- Crank on the camshaft of a circuit breaker's spring drive. It compresses the closing spring, then rests on a latch until the breaker closes. 300 a year.
- Datum: shaft axis and the front plate's face, z forward; angles anticlockwise from the right. It turns clockwise.
- The shaft's seat is 48.08 mm in diameter and ends at z = 24.8, with a 14 x 9 x 22 mm key at 0°.
- Behind, the bearing's inner ring, 62.8 mm outside, stands at z = -3 in an 82 mm hole.
- The spring's strap sweeps across the shaft's end from z = 27 forward. Its 36 mm pin is pressed in at radius 60, at 84° when latched.
- The latch's roller, 24 mm in diameter, then stands 12 mm right of the axis and 101 mm above it.
- Loads: 31.7 kN at the pin and 1500 N m (estimate). The latch holds 31.7 kN x 5.5 mm / 101 mm = 1.7 kN, and takes a blow at each charge.

The strap passes right in front of the shaft, so no nut or washer can hold this crank. I shrink it on instead. The 48 mm bore is 0.08 mm smaller than its seat, and I estimate that this grips about 2 kN m, to be tested. The key sets the angle.

The body is a disc 20 mm thick and 176 mm across, turned from 16MnCr5; only its rim is milled, because the tooth is in one piece with it. It stands 5 mm off the plate and 2 mm behind the strap. An 8 mm hub on the back lengthens the grip to 28 mm and reaches the bearing. It is 74 mm across in the 82 mm hole, but its last millimetre is only 62 mm, so that it touches the inner ring alone.

One tooth stands out to 103 mm radius. Its flat face at 90° meets the roller, while the disc's rim stays 1.7 mm clear. The tooth's back slopes down over 30°, which gives it a broad root against the blow. The tooth is case-hardened and ground, since the roller bears on a line there; the rest stays tough.

The part in CadQuery (millimetres):

```python
"""Crank disc. Here z = 0 is the disc's rear face, 5 mm in front of the plate's face; the hub reaches back to z = -8."""

from math import cos, radians, sin
import cadquery as cq


def polar(r, angle):
    return r * cos(radians(angle)), r * sin(radians(angle))


ROOT = 0.5
LEVER_T = 20
CHASSIS_T = 20
FRONT_FACE = -110
FRONT_IN = FRONT_FACE + CHASSIS_T
COLLAR = 62
BEARING_SEAT = 17
LATCH_Y = -115
THROW = 60
THROW_AT = 84
CRANK_PIN_D = 36
CRANK_DISC_R = 88
CRANK_TOOTH_R = 103
CRANK_SEAT, CRANK_HUB_D, CRANK_KEY, CRANK_KEYWAY = 48, 74, (14, 9, 22), (18.5, 27.8)  # key DIN 6885; its seat's floor and its way's top, from the axis

FRONT_BEARING = FRONT_IN - BEARING_SEAT + 20
CRANK_HUB_L = FRONT_BEARING - 20 - LATCH_Y  # the crank's hub reaches the bearing's inner ring

hub = CRANK_HUB_D / 2

tooth = (
    cq.Workplane("XY")
    .polyline([(0, 0), (0, CRANK_TOOTH_R), polar(CRANK_TOOTH_R, 98), polar(CRANK_DISC_R, 128)])
    .close()
    .extrude(LEVER_T)
)
disc = (
    cq.Workplane("XY")
    .circle(CRANK_DISC_R)
    .extrude(LEVER_T)
    .union(tooth)
    .edges("|Z")
    .edges(cq.selectors.NearestToPointSelector((0, CRANK_DISC_R, LEVER_T / 2)))
    .fillet(6.5)
)

# hub with its collar, rounded into the disc
hub_body = (
    cq.Workplane("XZ")
    .moveTo(0, -CRANK_HUB_L)
    .lineTo(COLLAR / 2, -CRANK_HUB_L)
    .lineTo(COLLAR / 2, 1 - CRANK_HUB_L)
    .lineTo(hub, 1 - CRANK_HUB_L)
    .lineTo(hub, -1.5)
    .tangentArcPoint((1.5, 1.5))
    .lineTo(hub + 5, 0)
    .lineTo(hub + 5, 1)
    .lineTo(0, 1)
    .close()
    .revolve(360, (0, 0, 0), (0, 1, 0))
)

seat = (
    cq.Workplane("XY", origin=(0, 0, -CRANK_HUB_L))
    .circle(CRANK_SEAT / 2)
    .extrude(CRANK_HUB_L + LEVER_T)
)
keyway = (
    cq.Workplane("XY", origin=(0, 0, -CRANK_HUB_L))
    .box(CRANK_KEYWAY[1], CRANK_KEY[0], CRANK_HUB_L + LEVER_T, centered=(False, True, False))
    .edges("|Z")
    .fillet(ROOT)
)
crank_pin = (
    cq.Workplane("XY")
    .center(*polar(THROW, THROW_AT))
    .circle(CRANK_PIN_D / 2)
    .extrude(LEVER_T)
)

result = disc.union(hub_body).cut(seat).cut(keyway).cut(crank_pin)
```
